- Keeps a cold plate heat exchanger from sweating in a room of up to 40 °C; its surface may be near 5 °C.
- Datum: middle of the exchanger's back face; x sideways, y up, z away from the panel behind it.
- Exchanger: 78 × 200 with 16.5 corners at z 0, growing to 83 × 205 over its rims, which end at z 46.5. The front face is at z 44.
- Separate pads, 8 thick and 83 wide, will cover the front face and need an edge round them.
- A sheet panel lies at z −10. Through that gap pass a water port, 28 across, at x −23, y 84, and two studs, 12 across, at y ±38.
- Upward, 108 are free next to the panel and 118 further in.
- It is pushed on from the back before the panel is fitted.
- 3,000 a year.

Sweating starts wherever room air reaches cold metal, so back and sides get one seamless shell of moulded foam.

Its floor is 10 thick and fills the gap to the panel. Holes of 28 and 12 fit port and studs without play, so no air moves behind the exchanger. The side walls are about 6 thick.

The cavity measures 81.5 × 203.5 at its floor and opens by 1° a side, which frees the mould's core. Near the back the exchanger's rims are slightly wider than the cavity, so the foam grips them.

The walls reach z 52, which is 8 beyond the front face. That makes a shallow tray in which the front pads lie flush. The outside has the same draft and ends 109 above the middle at its mouth, inside the room given.

The part in CadQuery (millimetres):

```python
"""Jacket."""

import cadquery as cq

BOTH = (1, -1)
SKIN = 1
REAR_IN = 2 * SKIN
PORT_D = 28
DRAFT = 1
EVAP_Y = 12
EVAP_PORTS = (46, 168)
EVAP_STUDS = 76
PLATE_W = 79
PLATE_L = 201
PLATE_R = 16.5
PLATE_PITCH = 2
PLATES = 20
COVER_T = 2
EVAP_PAD_T = 8
STUD_D = 12
PACK = COVER_T + PLATES * PLATE_PITCH
JACKET_H = PACK + COVER_T + EVAP_PAD_T


def rounded(w, h, r):
    return cq.Sketch().rect(w, h).vertices().fillet(r)


def drafted(z, w, h, r, length, draft):
    """A rounded pad or pocket that narrows along z."""
    return cq.Workplane("XY", origin=(0, 0, z)).placeSketch(rounded(w, h, r)).extrude(length, taper=draft)


def holes(d, places, depth):
    return cq.Workplane("XY").pushPoints(places).circle(d / 2).extrude(-depth)


PLATE_PORTS = [(s * EVAP_PORTS[0] / 2, k * EVAP_PORTS[1] / 2) for s in BOTH for k in BOTH]  # gas high, gas low, water high, water low

back = EVAP_Y - REAR_IN
result = (
    drafted(-back, PLATE_W + 14, PLATE_L + 14, PLATE_R + 7, back + JACKET_H, -DRAFT)
    .cut(drafted(0, PLATE_W + 2.5, PLATE_L + 2.5, PLATE_R + 1.25, JACKET_H, -DRAFT))
    .cut(holes(PORT_D, [PLATE_PORTS[2]], back))
    .cut(holes(STUD_D, [(0, s * EVAP_STUDS / 2) for s in BOTH], back))
)
```
